A mixer's tray stands on four columns that must carry it, keep it from turning and lean 1.8 mm in every direction as it circles at up to 2,400 rpm for 3,000 hours; this is the flexible body of one column, 4,000 a year. Heights are from the top of the fixed steel foot, whose pin, 10 mm across, rises 4 mm; the aluminium upper part, 16 mm across, begins at 78 mm with a like pin reaching down to 74 mm, and a loose aluminium rod, 10 mm across, stands on the axis from 6 to 72 mm. Each column bears 15 N steadily and up to 160 N more, up and down, from a rocking load, and drips of water or ethanol may reach it.

The column must be stiff upright yet soft sideways. The rod does the first: without it, a plain 16 mm rubber column would fold at about π² x 2.5 MPa x 3,217 mm⁴ / 78² = 13 N, below its steady load. The rubber bends mostly in the 2 mm joints between the rod and each pin.

The joints' middles are 68 mm apart, so a lean of 1.8 mm tilts each by 1.5°. At the pin's edge the rubber then stretches 5 x 0.026 = 0.13 mm in 2 mm, about 7%. Natural rubber of 50 Shore A suits such constant flexing, but 3,000 hours are still to be proved by test.

The body is 16 mm across, flush with the upper part. Each joint has 201 mm², so 175 N gives 0.9 MPa. A 3 mm layer round rod and pins ties them together, but only if it is bonded to them: they are smooth, and when the load rocks upward, 160 - 15 = 145 N would draw unbonded rubber off the 4 mm pins.

It is moulded round its inserts, the rod and both end parts, which are first blasted, degreased and coated with a rubber-to-metal bonding agent wherever the rubber touches them. Pins in the mould hold the rod central and leave four 5 mm side holes, 18 mm above and below the middle, where the rod keeps the column stiff.

The model, in CadQuery:

```python
"""Spacer rubber."""

import cadquery as cq

SPACER_D = 16
RUBBER_L, RUBBER_GRIP, RUBBER_JOINT, ROD_D, ROD_PIN, ROD_PIN_PITCH = 78, 4, 2, 10, 5, 36
ROD_Z = RUBBER_GRIP + RUBBER_JOINT
ROD_L = RUBBER_L - 2 * ROD_Z

rubber = cq.Workplane("XY").circle(SPACER_D / 2).extrude(RUBBER_L)

# The mould's pins, which grip the rod, leave four holes
pins = (
    cq.Workplane("XZ", origin=(0, 0, RUBBER_L / 2))
    .pushPoints([(0, -ROD_PIN_PITCH / 2), (0, ROD_PIN_PITCH / 2)])
    .circle(ROD_PIN / 2)
    .extrude(SPACER_D, both=True)
)
rubber = rubber.cut(pins)

for z, length in ((0, RUBBER_GRIP), (ROD_Z, ROD_L), (RUBBER_L - RUBBER_GRIP, RUBBER_GRIP)):
    rubber = rubber.cut(cq.Workplane("XY", origin=(0, 0, z)).circle(ROD_D / 2).extrude(length))

result = rubber
```
